Each of a drone's four arms carries a motor controller of about 0.6 kg on top of its 50 mm tube. This part holds the controller up there and guards its cooling fins, but must let the propeller's air through them from side to side.

Take the tube's axis as datum, x along it and z up. The controller's base is 172 x 80 mm, with its underside at z = 55. Fins hang down to z = 31 between x = -37 and 57. At x = ±79, y = ±33 it has bosses, 8.6 mm across, that end at z = 47 with M4 threads facing down. At x = ±64, z = 40 it has M3 threads facing out on both sides, in faces at y = ±36.5. Above these, at y = ±35, bosses 5.8 mm across hang down to z = 47. Wells for its capacitors hang down to z = 42 between x = -78 and -5; at z = 47 two of them come within 5.01 mm of the axes of the M4 bosses at x = -79. A lower cover comes up from beneath the tube to z = -0.3, and long M4 screws draw it toward those bosses.

The clamping must grip the tube without crushing it. Spray, sun and knocks are normal. Quantity: 80,000 a year.

A four-sided box astride the tube does both jobs. It is moulded in PA6-GF30 with 3 mm walls, and its end walls have half-round saddles of 50 mm.

Posts at x = ±79, y = ±33 run from the bottom up to z = 47, where they meet the controller's bosses. The long screws pass through them. The saddles grip the tube first, and once the lower cover meets the posts, these take any further tightening, so the tube isn't crushed. Above each post the walls are relieved to clear its boss.

Fully round, the two posts at x = -79 would foul the capacitor wells by 0.13 mm: at the top their radius is 4.65 + 47 × tan 0.6° = 5.14 mm, and the wells leave 5.01. So each has a flat toward its well, 4.7 mm from the post's axis at the top and drafted like the post, which leaves a gap of 0.3 mm. All four posts have one, so that the cage goes on either way round.

Nine slots a side, 8 mm wide at a pitch of 13, let air through to the fins. They start at z = 24, below the fin tips, and give 9 × 8 × 31 = 2,200 mm² of opening. They run out through the top edge, so the mould opens straight up and needs no slides. The controller's base closes them once it is on. Two more notches a side, at x = ±64 from z = 46 up, clear the controller's 5.8 mm bosses.

Four small holes at z = 40 take the side screws, which tie the walls to the controller. They are drilled after moulding, again to save slides.

CAD program (build123d, mm):

```python
"""Controller cage. Sits astride the tube and shields the fins; air passes through the grille on each side."""

import math
from build123d import *

DRAFT = 1
CUT = Mode.SUBTRACT
TUBE_D = 50
ESC_X = 86
ESC_Y = 40
ESC_Z = 55
ESC_POSTS = [(x, y) for x in (-79, 79) for y in (-33, 33)]
POST_FLAT = 4.7  # from a post's axis, at its top; it clears the capacitor wells
LID_SCREWS = [(x, y) for x in (-64, 64) for y in (-35, 35)]
GRILLE_PITCH, GRILLE_SLOT, GRILLE_Z = 13, 8, 24
CAGE_SCREW_Z = 40


def tan(a):
    return math.tan(math.radians(a))


def rect(x0, x1, y0, y1):
    return [(x0, y0), (x1, y0), (x1, y1), (x0, y1)]


def both(half):
    """An outline from its +x half."""
    return [*half, *((-p[0], *p[1:]) for p in reversed(half))]


def outline(points, r=0, inset=0, z=0, plane=Plane.XY):
    """A sketch through points (x, y) or (x, y, radius), with rounded corners, drawn in by inset."""
    if sum(a[0] * b[1] - a[1] * b[0] for a, b in zip(points, points[1:] + points[:1])) < 0:
        points = points[::-1]
    spots, corners, edges = [Vector(p[0], p[1], z) for p in points], [], []
    for k, b in enumerate(spots):
        u, v = (b - spots[k - 1]).normalized(), (spots[(k + 1) % len(spots)] - b).normalized()
        turn, radius = math.atan2(u.cross(v).Z, u.dot(v)), points[k][2] if len(points[k]) > 2 else r
        b += Vector(-u.Y - v.Y, u.X + v.X) * (inset / (1 + u.dot(v)))
        radius = radius and max(radius - inset * math.copysign(1, turn), 0.2)
        reach = radius * math.tan(abs(turn) / 2)
        corners.append((b - u * reach, b + (v - u).normalized() * radius * (1 / math.cos(turn / 2) - 1), b + v * reach))
    for (a, mid, b), following in zip(corners, corners[1:] + corners[:1]):
        if (b - a).length > 1e-6:
            edges.append(Edge.make_three_point_arc(a, mid, b))
        if (following[0] - b).length > 1e-6:
            edges.append(Edge.make_line(b, following[0]))
    return plane * Face(Wire(edges))


def levels(z0, z1):
    return sorted((z0, *z1)) if isinstance(z1, tuple) else sorted((z0, z1))


def drafted(points, z0, z1, r=0, draft=DRAFT, plane=Plane.XY):
    """An outline that is full size at z0 and draws in toward z1; a pair for z1 goes both ways."""
    return Solid.make_loft([outline(points, r, abs(z - z0) * tan(draft), z, plane).outer_wire() for z in levels(z0, z1)], ruled=True)


def revolved(points, r=0, plane=Plane.XY):
    """A profile of (radius, z) about the plane's axis."""
    return Solid.revolve(outline(points, r, plane=Plane.XZ), 360, Axis.Z).moved(plane.location)


def cones(d, spots, z0, z1, draft=DRAFT, plane=Plane.XY):
    """Drafted rounds, d across at z0."""
    heights = levels(z0, z1)
    shape = revolved([(0, heights[0]), *((d / 2 - abs(z - z0) * tan(draft), z) for z in heights), (0, heights[-1])])
    return [shape.moved(plane.location * Pos(x, y)) for x, y in spots]


def pad(points, z0, z1, r=0, draft=DRAFT, plane=Plane.XY, mode=Mode.ADD):
    add(drafted(points, z0, z1, r, draft, plane), mode=mode)


def boss(d, spots, z0, z1, draft=DRAFT, plane=Plane.XY, mode=Mode.ADD):
    """Round bosses or cored holes."""
    add(cones(d, spots, z0, z1, draft, plane), mode=mode)


AXIS = [(0, 0)]
CLEAR = {3: 3.4, 4: 4.5, 5: 5.5, 6: 6.6, 8: 9}


def hole(at, along, d, depth, **more):
    """A drilled hole; more: tap and tap_depth, ream, angle."""
    return dict(at=tuple(Vector(at)), along=tuple(Vector(along).normalized()), d=d, depth=depth, **more)


def drill(holes):
    tools = []
    for h in holes:
        r, end = h.get("ream", h["d"]) / 2, h["depth"]
        mouth = [(h["tap"] / 2, -0.5), (h["tap"] / 2, h["tap_depth"]), (r, h["tap_depth"])] if "tap" in h else [(r, -0.5)]
        profile = [(0, -0.5), *mouth, (r, end), (0, end + r * tan(90 - h.get("angle", 118) / 2))]
        tools.append(Solid.revolve(outline(profile, plane=Plane.XZ), 360, Axis.Z).moved(Plane(h["at"], z_dir=h["along"]).location))
    add(tools, mode=CUT)


ESC_PLAN = rect(-ESC_X, ESC_X, -ESC_Y, ESC_Y)
CAGE_WALL = ESC_Y - CAGE_SCREW_Z * tan(0.7)
CAGE_HOLES = [hole((x, math.copysign(CAGE_WALL, y), CAGE_SCREW_Z), (0, -y, 0), CLEAR[3], 4) for x, y in LID_SCREWS]


def cage_room():
    return [drafted(rect(-ESC_X + 3, ESC_X - 3, -ESC_Y + 3, ESC_Y - 3), 0, ESC_Z, 3, 0.7), *cones(TUBE_D, AXIS, -ESC_X - 1, ESC_X + 1, 0, Plane.YZ)]


cast = False

with BuildPart() as cage:
    pad(ESC_PLAN, 0, ESC_Z, 6, 0.7)
    add(cage_room(), mode=CUT)
    boss(9.3, ESC_POSTS, 0, ESC_Z - 8, -0.6)
    for x, y in ESC_POSTS:
        to_well = Plane((x, y, 0), (-math.copysign(3, x), -math.copysign(4, y), 0), (0, 0, 1))  # x toward the well's corner
        pad(rect(POST_FLAT, 7, -3, 3), ESC_Z - 7, -1, 0, -0.6, to_well, CUT)
    boss(9.2, ESC_POSTS, ESC_Z + 1, ESC_Z - 8, mode=CUT)
    boss(CLEAR[4], ESC_POSTS, ESC_Z / 2, (-1, ESC_Z - 7), -0.6, mode=CUT)
    for spots, z in (([(GRILLE_PITCH * k, 0) for k in range(-4, 5)], GRILLE_Z), ([(x, 0) for x, y in LID_SCREWS if y > 0], CAGE_SCREW_Z + 6)):
        with Locations(*spots):
            pad(both([(GRILLE_SLOT / 2, z, 2), (GRILLE_SLOT / 2 + 0.4, ESC_Z + 1)]), -ESC_Y - 1, ESC_Y + 1, 0, 0, Plane.XZ, CUT)
    if not cast:
        drill(CAGE_HOLES)

result = cage.part
```
